The floor of a quadcopter's electronics bay also clamps its four arms from above. From the centre, nose toward -y, it meets: M4 arm screws from below at radii 31 and 65 mm on the diagonals and at (±25, 0); M3 electronics screws on a 30.5 mm square; M3 screws into posts at (±23.4, -166), (±23, ±63.5), (±18.2, 162.7) and (±56.4, ±60), the last four above the arms; 3 mm dowels rising 2.5 mm at (0, ±20); 2 mm camera cheeks with 11.3 mm tabs at (±11, -153); and a video transmitter at (0, 108.5), M2 on a 20 mm square, which needs air. Battery straps pass through ahead of and behind the arms. Each rotor lifts 60 N, 323.5 mm out. Build 1,000 a year, for outdoor use.

Two rotors on one side bend the middle with 2 x 60 N x 228.7 mm = 27 N m, shared with the plate under the arms. I rout this one from 4 mm 7075-T6. The blind dowel holes also need that thickness: they are 2.8 mm deep, and a 3 mm plate would keep only 0.2 mm above them.

The arm screws end in knurled press nuts, in 6.4 mm holes. Their flanges lie on top, so tightening pulls them in. Over the arms, the post screws are countersunk from below to 6.8 mm, because a raised head would hold the arm off the plate.

The outline spreads into four lobes, 121.6 mm across, over the arm roots, and narrows to nose and tail. Slotted grilles let air to the transmitter and offer 20, 25.5 and 30.5 mm hole squares. Strap slots are 5.4 mm wide, with rounded corners. Square edges would cut straps, leads and hands, so the outline, the strap slots and the 18 mm hole are broken by 0.3 mm on both faces, before the plate is anodised for outdoor use. Four M3 press-nut holes lie on the centre line, and an 18 mm hole at y = -57.

The part in CadQuery (millimetres):

```python
"""Body plate."""

import math
import cadquery as cq

ARM_ANGLES = (-45, -135, 135, 45)
ARM_T = 10
BODY_T = 4
M2_HOLE = 2.2
M3_HOLE = 3.2
ARM_SCREWS = (31, 65)
KEY_SCREW_X = 25
DOWEL_Y = 20
DOWEL_L = 14
DOWEL_DROP = 1.5
DOWEL_HOLE = 3.1
BODY_DOWEL_DEPTH = DOWEL_L - ARM_T - DOWEL_DROP + 0.3
PLATE_EDGE = 0.3  # breaks the edges that straps, leads and hands touch
DECK_X, BAY_X, NECK_X, NOSE_X, WAIST_X = 60.8, 38.3, 28.6, 26.2, 31.7
NOSE_SIDE = [(27.3, -163.5, 3), (NOSE_X, -161, 3), (NOSE_X, -140, 3), (BAY_X, -128.5, 3)]
TAIL_SIDE = [(BAY_X, 125, 3), (NECK_X, 135.5, 3), (NECK_X, 161, 4), (22.5, 169.3, 3), (16.5, 169.3, 3), (11, 160.5, 3)]
LOBE = [(WAIST_X, 11.5, 3), (DECK_X, 40, 3), (DECK_X, 62.5, 4), (54.5, 68.5, 4), (NECK_X, 47.5, 3), (NECK_X, 60, 3), (BAY_X, 70, 3)]
BODY_SIDE = [(19, -168.3, 3), (21, -170, 3), (27.3, -170, 4), *NOSE_SIDE, *[(x, -y, r) for x, y, r in LOBE[::-1]], *LOBE, *TAIL_SIDE]
STRAP_SLOT_W, STRAP_SLOT_R, STRAP_SLOTS = 5.4, 1.2, ((-131.5, -65.5), (68, 127))
WIRE_HOLE_Y, WIRE_HOLE = -57, 18
STACK = 30.5
VTX_HOLES = 20
GRILLES = (-111.5, 108.5)
GRILLE_HOLES = ((STACK, 3), (25.5, M2_HOLE), (VTX_HOLES, M2_HOLE))
GRILLE_SLOTS, GRILLE_SLOT_W, GRILLE_EYE = ((16.2, 21), (11.3, 12.5)), 2.7, (6.5, 2.5)
NOSE_POST, MIDDLE_POST, CORNER_POST, TAIL_POST = (23.4, -166), (23, 63.5), (56.4, 60), (18.2, 162.7)
COUNTERSINK = 6.8
ROOT_NUT_HOLE = 6.4
NUT_HOLE = 4.5
BODY_NUTS = [(0, -142), (0, -80), (0, 80), (0, 142)]
CAMERA_W = 20
CHEEK_T = 2
CHEEK_Y = -153
TAB_L = 11.3
TAB_SLOT_W, TAB_PLAY = CHEEK_T + 0.1, 0.03
TAB_SLOT_RUN = TAB_L + TAB_PLAY - math.sqrt(TAB_SLOT_W ** 2 - CHEEK_T ** 2)  # a tab's four corners bear in the round ends of its slot
CHEEK_X = (CAMERA_W + CHEEK_T) / 2


def outline(corners):
    """A sketch through corners (x, y, radius)."""
    points = [corner[:2] for corner in corners]
    sketch = cq.Sketch().polygon(points + points[:1])
    for x, y, radius in corners:
        sketch = sketch.vertices(cq.selectors.NearestToPointSelector((x, y, 0))).fillet(radius).reset()
    return sketch


def flipped(corners, sx=1, sy=1):
    return [(sx * x, sy * y, radius) for x, y, radius in corners]


def both_sides(half):
    """A half outline and its mirror image across x = 0."""
    return half + flipped([corner for corner in half[::-1] if corner[0]], sx=-1)


def pair(x, y):
    return [(x, y), (-x, y)]


def four(x, y):
    return pair(x, y) + pair(x, -y)


def polar(radius, angle):
    return radius * math.cos(math.radians(angle)), radius * math.sin(math.radians(angle))


PLAIN_POSTS = pair(*NOSE_POST) + four(*MIDDLE_POST) + pair(*TAIL_POST)
CORNER_POSTS = four(*CORNER_POST)
KEY_BOLTS = pair(KEY_SCREW_X, 0)
DOWELS = [(0, DOWEL_Y), (0, -DOWEL_Y)]
ROOT_BOLTS = [polar(r, angle) for angle in ARM_ANGLES for r in ARM_SCREWS] + KEY_BOLTS
STACK_POSTS = four(STACK / 2, STACK / 2)


def strap_slots():
    """Slots for the battery straps."""
    slots = []
    for y0, y1 in STRAP_SLOTS:
        outer = NECK_X + STRAP_SLOT_W
        slot = [(NECK_X, y0), (outer, y0 + STRAP_SLOT_W), (outer, y1 - STRAP_SLOT_W), (NECK_X, y1)]
        for side in (1, -1):
            slots.append(outline([(side * x, y, STRAP_SLOT_R) for x, y in slot]))
    return cq.Workplane("XY").placeSketch(*slots).extrude(BODY_T)


def grille(y):
    """Holes and slots of one grille."""
    cuts = cq.Workplane("XY", origin=(0, y, 0))
    for square, d in GRILLE_HOLES:
        cuts = cuts.rarray(square, square, 2, 2).circle(d / 2)
    for radius, length in GRILLE_SLOTS:
        cuts = cuts.polarArray(radius, 0, 360, 4).slot2D(length, GRILLE_SLOT_W, 90)
    return cuts.polarArray(GRILLE_EYE[0], 0, 360, 4).circle(GRILLE_EYE[1] / 2).extrude(BODY_T)


plate = (
    cq.Workplane("XY")
    .placeSketch(outline(both_sides(BODY_SIDE)))
    .extrude(BODY_T)
    .cut(strap_slots())
    .pushPoints([(0, WIRE_HOLE_Y)])
    .circle(WIRE_HOLE / 2)
    .cutBlind(BODY_T)
    .faces("<Z or >Z")
    .edges()
    .chamfer(PLATE_EDGE)  # what is cut after this stays square
    .pushPoints(pair(CHEEK_X, CHEEK_Y))  # for the tabs of the camera cheeks
    .slot2D(TAB_SLOT_RUN + TAB_SLOT_W, TAB_SLOT_W, 90)
    .cutBlind(BODY_T)
)
for y in GRILLES:
    plate = plate.cut(grille(y))
for places, d in ((ROOT_BOLTS, ROOT_NUT_HOLE), (STACK_POSTS + PLAIN_POSTS, M3_HOLE), (BODY_NUTS, NUT_HOLE)):
    plate = plate.pushPoints(places).circle(d / 2).cutBlind(BODY_T)

result = (
    plate.faces("<Z")
    .workplane(origin=(0, 0, 0))
    .pushPoints(CORNER_POSTS)  # the arms lie under these heads
    .cskHole(M3_HOLE, COUNTERSINK, 90)
    .pushPoints(DOWELS)
    .hole(DOWEL_HOLE, BODY_DOWEL_DEPTH)
)
```
